Inside a robot's wheel drive, this shaft takes torque from a first gear and passes it at 5:1 to the wheel's gear. Along the shaft, measured from the gear case's inner face, two 6001 bearings (bore 12) sit at 5 to 13 mm and 43 to 51 mm; the first gear, 12 mm wide with a 14 mm bore and a 5 mm key to DIN 6885, sits at 15 to 27; the wheel's gear has 85 teeth of module 1.25, 20 degrees, at 29 to 41, with its axis 63.75 mm away. The shaft carries 2.4 N m steadily and 4.8 N m at peak, at up to 860 rpm, in grease, for the life of the machine. At two per robot that makes 1,600 a year.

Five to one against 85 teeth gives a 17-tooth pinion, which also fits the centre distance: 1.25 × (17 + 85) / 2 = 63.75. Its root is only 18.1 mm across. On a 14 mm shaft a keyway in a separate pinion would break through between the teeth, so I cut the teeth on the shaft itself.

At 4.8 N m the teeth carry 450 N and about 690 MPa of contact pressure. That calls for a hard surface, hence 16MnCr5, turned, keyed, hobbed, case-hardened and then ground on its seats. Twisting stress under the 3 mm deep keyway is only about 18 MPa, so the bearings and teeth set the diameters.

The pinion is 14 mm long, 1 mm past its mate at each end, so small errors in position cost no tooth width. Beside it the shaft drops to 17.5 and 16 mm, below the tooth roots, and the hob runs out freely. These steps also stop the first gear and the outer bearing.

The part in CadQuery (millimetres):

```python
"""Layshaft."""

import math
import cadquery as cq

SLOW = (1.25, 17, 85)
BACKLASH = 0.08
CASE_T = 43
CASE_FLOOR = 13
B6001 = (12, 17.1, 28, 8)
GEAR_FIT = 0.025
FAST_Z, SLOW_Z = (15, 27), (29, 41)  # faces of the two gear wheels; the pinions are 1 wider each side
LAY_SEAT = 14
KEYS = {LAY_SEAT: (5, 12, 3, 2.3)}  # DIN 6885: width, length, depths


def tan(degrees):
    return math.tan(math.radians(degrees))


def polar(radius, degrees):
    return (radius * math.cos(math.radians(degrees)), radius * math.sin(math.radians(degrees)))


def turned(profile):
    """Revolves (diameter, z) points about z."""
    return cq.Workplane("XZ").polyline([(d / 2, z) for d, z in profile]).close().revolve(360, (0, 0, 0), (0, 1, 0))


def stepped(steps, lead=0.5):
    """A shaft's profile from (diameter, z0, z1) steps; every outer corner has a lead-in."""
    profile = []
    for k, (d, z0, z1) in enumerate(steps):
        before, after = steps[k - 1][0] if k else 0, steps[k + 1][0] if k + 1 < len(steps) else 0
        profile += [(d - 2 * lead, z0), (d, z0 + lead)] if d > before + 2 * lead else [(d, z0)]
        profile += [(d, z1 - lead), (d - 2 * lead, z1)] if d > after + 2 * lead else [(d, z1)]
    return profile


def on_axis(profile):
    return [(0, profile[0][1]), *profile, (0, profile[-1][1])]


def teeth(sketch, module, count):
    """Draws involute spur teeth, 20 degrees, one of them on +x."""
    pitch_r = module * count / 2
    base_r, tip_r, root_r = pitch_r * math.cos(math.radians(20)), pitch_r + module, pitch_r - 1.25 * module
    mid_r, step = (base_r + tip_r) / 2, 360 / count

    def half(r):
        roll = math.sqrt(max((r / base_r) ** 2 - 1, 0))
        return math.degrees((math.pi * module / 2 - BACKLASH) / (2 * pitch_r) + tan(20) - math.radians(20) - roll + math.atan(roll))

    def at(r, k, side):
        return polar(r, k * step + side * half(r))

    sketch = sketch.moveTo(*at(root_r, 0, -1))
    for k in range(count):
        sketch = (
            sketch.lineTo(*at(base_r, k, -1))
            .threePointArc(at(mid_r, k, -1), at(tip_r, k, -1))
            .threePointArc(at(tip_r, k, 0), at(tip_r, k, 1))
            .threePointArc(at(mid_r, k, 1), at(base_r, k, 1))
            .lineTo(*at(root_r, k, 1))
            .threePointArc(polar(root_r, (k + 0.5) * step), at(root_r, k + 1, -1))
        )
    return sketch.close()


def tip_d(module, count):
    return module * (count + 2)


def tooth_gaps(module, count, z0, z1):
    """What the hob takes off the blank between z0 and z1."""
    rim = cq.Workplane("XY", origin=(0, 0, z0)).circle(tip_d(module, count) / 2 + 2)
    return teeth(rim, module, count).extrude(z1 - z0)


KEY_Z = {LAY_SEAT: sum(FAST_Z) / 2 - 0.5}


def key_block(d):
    width, length, depth, _ = KEYS[d]
    return cq.Workplane("YZ", origin=(d / 2 - depth, 0, KEY_Z[d])).slot2D(length, width, 90).extrude(width)


K6 = 0.01  # bearing journals lie within k6
LAYSHAFT_STEPS = [(B6001[0] + K6, CASE_FLOOR - B6001[3], CASE_FLOOR), (LAY_SEAT + GEAR_FIT, CASE_FLOOR, FAST_Z[1]), (17.5, FAST_Z[1], SLOW_Z[0] - 1),
                  (tip_d(*SLOW[:2]), SLOW_Z[0] - 1, SLOW_Z[1] + 1), (16, SLOW_Z[1] + 1, CASE_T), (B6001[0] + K6, CASE_T, CASE_T + B6001[3])]

shaft = (
    turned(on_axis(stepped(LAYSHAFT_STEPS, 0.3)))
    .cut(tooth_gaps(*SLOW[:2], *LAYSHAFT_STEPS[3][1:]))
    .cut(key_block(LAY_SEAT))
)

result = shaft
```
